In each digit of a prosthetic hand a motor lies above a lead screw, and this part holds both in line; 1,500 are needed a year. Measured forward from its rear face and up from the screw's axis, it takes an 8 x 3.5 mm thrust bearing seated at 2.5 mm, a 4.5 mm plain bearing whose 7.5 mm flange sits at 4.8 mm with a 5.5 mm hexagon nut in front of it, a sliding 6.45 mm push rod from 8.4 mm on, which must not turn and needs a stop at both ends of its stroke, and a 10 mm motor whose axis is 9.4 mm up, with its face at 3 mm and a 7 mm pilot held by a 1.5 mm cross pin at 1.5 mm, 5.9 mm up. In the four fingers it stands on a plate 4.8 mm below the axis with two M2 screws at 11.8 mm, 5.2 mm to each side, meets a part with an 8 mm locating bore at 27 mm, has 15 mm of width between its neighbours, and takes a forward pull of up to 1,550 N from the thrust bearing.

Alignment decides how this part is made. I mill it from 7075-T6 bar standing on end, so that the front spigot, the 6.5 mm bore for the push rod and the bearing seats are cut along one axis.

The thrust bearing pulls against a wall 2.3 mm thick. The plain bearing's flange can't pass the 6.5 mm bore, so it enters through a window 3.6 mm long and 10.8 mm wide, where the hexagon nut can also be reached.

The barrel is 9.8 mm wide and its top is 4.2 mm above the axis, 0.2 mm under the motor. Only the rear 15 mm widen to 14 mm, for the two screws and for the walls beside the window. A 3 mm plate rises at the back to carry the motor's pilot.

Near the front a vertical 1.5 mm hole, 2.9 mm off the axis, takes a pin that keeps the push rod from turning and ends its stroke.

The model, in FreeCAD:

```python
"""Drive housing. X runs forward and Z up; the rear face lies at x = -46 and the screw's axis at z = -7."""

import FreeCAD as App
import Part
from FreeCAD import Vector

MODULE = 0.4
PINION_TEETH = 15
WHEEL_TEETH = 32
SCREW_Z, FOOT_Z, BARREL_TOP = -7, -11.8, -2.8
MOTOR_Z = SCREW_Z + MODULE * (PINION_TEETH + WHEEL_TEETH) / 2
MOTOR_X = -43
NOSE_D = 7
HOUSING_BACK, HOUSING_FRONT, BARREL_W = -46, -19, 9.8
EAR_W, EAR_FRONT, SPIGOT_D, SPIGOT_L = 14, -31, 8, 1.5
THRUST_D = 8
THRUST_X = -43.5
THRUST_SEAT_D = THRUST_D + 0.2  # its housing washer centres itself on the balls
WALL_X = -41.2
SLEEVE_D = 4.5
WINDOW = (3.6, 10.8)
BORE_D = 6.5
SPRING_PIN_D = 1.5
STOP_AT = (-22, 2.9)
MOTOR_PIN_AT = (HOUSING_BACK + MOTOR_X) / 2, MOTOR_Z - NOSE_D / 2
FOOT_SCREW_Y = 5.2
HOUSING_SCREW_X = -34.2


def span(x0, x1, y0, y1, z0, z1):
    return Part.makeBox(x1 - x0, y1 - y0, z1 - z0, Vector(x0, y0, z0))


def rod_x(d, x0, x1, y=0, z=0):
    return Part.makeCylinder(d / 2, x1 - x0, Vector(x0, y, z), Vector(1, 0, 0))


def rod_y(d, centre, y0=-20, y1=20):
    return Part.makeCylinder(d / 2, y1 - y0, Vector(centre[0], y0, centre[1]), Vector(0, 1, 0))


def rod_z(d, z0, z1, centre=(0, 0)):
    return Part.makeCylinder(d / 2, z1 - z0, Vector(centre[0], centre[1], z0))


barrel = span(HOUSING_BACK, HOUSING_FRONT, -BARREL_W / 2, BARREL_W / 2, FOOT_Z, BARREL_TOP)
ears = span(HOUSING_BACK, EAR_FRONT, -EAR_W / 2, EAR_W / 2, FOOT_Z, BARREL_TOP)

# motor plate
p = Vector(HOUSING_BACK, -BARREL_W / 2, BARREL_TOP)
q = Vector(HOUSING_BACK, BARREL_W / 2, BARREL_TOP)
r = Vector(HOUSING_BACK, BARREL_W / 2, MOTOR_Z)
s = Vector(HOUSING_BACK, -BARREL_W / 2, MOTOR_Z)
crown = Vector(HOUSING_BACK, 0, MOTOR_Z + BARREL_W / 2)
outline = Part.Wire([
    Part.LineSegment(p, q).toShape(),
    Part.LineSegment(q, r).toShape(),
    Part.Arc(r, crown, s).toShape(),
    Part.LineSegment(s, p).toShape(),
])
plate = Part.Face(outline).extrude(Vector(MOTOR_X - HOUSING_BACK, 0, 0))

spigot = rod_x(SPIGOT_D - 0.03, HOUSING_FRONT, HOUSING_FRONT + SPIGOT_L, z=SCREW_Z)
housing = barrel.multiFuse([ears, plate, spigot]).removeSplitter()

# window for the flanged bearing and the collar nut
window = span(WALL_X, WALL_X + WINDOW[0], -WINDOW[1] / 2, WINDOW[1] / 2, FOOT_Z, BARREL_TOP)
corners = [e for e in window.Edges if e.BoundBox.ZLength > 1]
window = window.makeFillet(1.6, corners)

cutters = [
    rod_x(BORE_D, WALL_X + 1, 0, z=SCREW_Z),
    rod_x(SLEEVE_D, THRUST_X, WALL_X, z=SCREW_Z),
    rod_x(THRUST_SEAT_D, HOUSING_BACK, THRUST_X, z=SCREW_Z),
    rod_x(NOSE_D, HOUSING_BACK, MOTOR_X, z=MOTOR_Z),
    window,
]
cutters += [rod_z(2, FOOT_Z, BARREL_TOP, (HOUSING_SCREW_X, y)) for y in (-FOOT_SCREW_Y, FOOT_SCREW_Y)]
cutters += [rod_z(SPRING_PIN_D, FOOT_Z, BARREL_TOP, STOP_AT), rod_y(SPRING_PIN_D, MOTOR_PIN_AT)]
for cutter in cutters:
    housing = housing.cut(cutter)

result = housing.removeSplitter()
Part.show(result)
```
